Design the blank for the rating label of a mains-powered laboratory instrument. It goes on the cabinet's right side, above the fuse holder and the mains cord, where a service engineer looks before changing the fuse. The printer needs a field of 48 × 26 mm for the voltage, power and fuse data.

Take the fuse holder's centre as the datum. The label's centre goes 17.5 mm to the rear and 30 mm up. The fuse holder's rim reaches 7.75 mm above the datum, and so must stay uncovered. The flat of the painted steel side ends 56 mm to the rear, and the cabinet's seam is 115 mm up.

The label carries no load. It meets fuel vapour, 85% humidity and wiping with alcohol, at 5 to 35 °C. We need 200 a year.

Legible data that survive wiping are all that is asked. PET film withstands fuel vapour, damp and alcohol, where paper would soak and tear. The blank is cut flat by laser, which needs no cutting die for 200 pieces a year.

It measures 54 × 32 mm, so the 48 × 26 mm print has a 3 mm border all round, and a lifting edge does not reach the text at once. The film is 0.3 mm thick and is glued on.

In its place the lower edge lies 14 mm above the fuse holder's centre. That leaves about 6 mm to the holder's rim, so the fuse cap can be turned without rubbing the label. The rear edge is 44.5 mm from the datum, well on the flat of the side.

The corners have a radius of 1.5 mm, because a cloth catches sharp corners first and peels them.

CAD program (build123d, mm):

```python
"""Rating label.

The origin is the middle of the glued face, 17.5 mm to the rear of the fuse holder's centre and 30 mm above it.
x points to the cabinet's rear and z up; the printed face looks to -y.
"""

from build123d import *

LABEL_T = 0.3
LABEL_CORNER = 1.5
RATING_LABEL = (90.5, 1255, 54, 32)  # x and z of its centre in the whole cabinet, not used here; width, height


def at_y(y):
    """Sketch plane with coordinates x, z; it faces -y."""
    return Plane.XZ.offset(-y)


def windows(plane, centres, w, h, r=0):
    with BuildSketch(plane) as sketch:
        with Locations(*centres):
            RectangleRounded(w, h, r) if r else Rectangle(w, h)
    return sketch.sketch


CENTRE = [(0, 0)]

with BuildPart() as label:
    extrude(windows(at_y(0), CENTRE, *RATING_LABEL[2:], LABEL_CORNER), LABEL_T)

result = label.part
```
